The rotor of a 25,300 rpm outrunner motor turns on this shaft; 12,000 are needed a year. Heights are from the motor's mounting face, upward.

- Two ball bearings with 2.00 mm bores, at -0.6 to 1.9 and 9.8 to 12.3. The shaft must slide through them at assembly, and come out again for repair.
- Rotor cap: starts at 12.3. Its bore is reamed to 2.00 mm up to 16.8, then only drilled to 1.85 mm, with a flat bottom at 17.3. The cap must stay on for good and at a fixed height.
- Below the lower bearing come a shim of 0.2 to 0.4 mm and a DIN 6799 clip, 0.4 mm thick, for a 1.5 mm groove. End play should be 0.1 to 0.2 mm.
- Lift pulls the rotor up with 3 N. The motor's torque doesn't pass through the shaft.
- Nothing may reach below -3. Dry outdoor use.

One end slides and the other grips, so the shaft has two diameters: 1.99 mm through the bearings, and 2.02 mm above 12.5 mm, where the cap is pressed on. The bearings go on from the thin end.

The nose tapers over its last 1 mm. It starts the press straight, and at the end of the reamed length it is down to 1.72 mm, so it enters the 1.85 mm drilled part and stops on the flat bottom. That sets the rotor's height without a gauge.

The clip's groove is 0.5 mm wide and runs from -1.45 to -0.95. With a 0.3 mm shim this leaves 0.15 mm of play, and other shims correct the spread. Lift puts only 3 N / 1.77 mm² = 1.7 MPa on the groove's core. The shaft ends at -2.4.

Stainless steel 420 hardens and resists damp. The shaft is turned soft, hardened, then ground to size.

CAD program (OpenSCAD, mm):

```openscad
// Shaft. Slides through the bearings, and is pressed into the cap until its nose meets the bore's flat bottom.

$fn = 96;

shaft_d = 2;
stator_h = 6;
stator_z = 5.7;
tube_top = stator_z + stator_h;
bearing_lip = 0.6;
shim_t = 0.3;
clip_t = 0.4;
clip_groove = 1.5;
groove_w = 0.5;
end_play = 0.15;  // the shim is picked from 0.2, 0.3 and 0.4 to leave 0.1 to 0.2
shim_z = -bearing_lip - end_play - shim_t;
groove_z = shim_z - clip_t;
shaft_end = -2.4;
shaft_step = 12.5;
shaft_nose = [0.3, 1];
shaft_press = 0.02;
shaft_slip = 0.01;
cap_z = tube_top + bearing_lip;
cap_bore_depth = 5;
shaft_top = cap_z + cap_bore_depth;

module shaft() {
    r = (shaft_d - shaft_slip) / 2;
    seat = (shaft_d + shaft_press) / 2;
    taper = shaft_nose[0];
    nose = shaft_nose[1];

    rotate_extrude()
        polygon([
            [0, shaft_end],
            [r - 0.15, shaft_end],
            [r, shaft_end + 0.15],
            [r, groove_z],
            [clip_groove / 2, groove_z],
            [clip_groove / 2, groove_z + groove_w],
            [r, groove_z + groove_w],
            [r, shaft_step],
            [seat, shaft_step],
            [seat, shaft_top - nose],
            [seat - taper, shaft_top],
            [0, shaft_top]
        ]);
}

shaft();
```
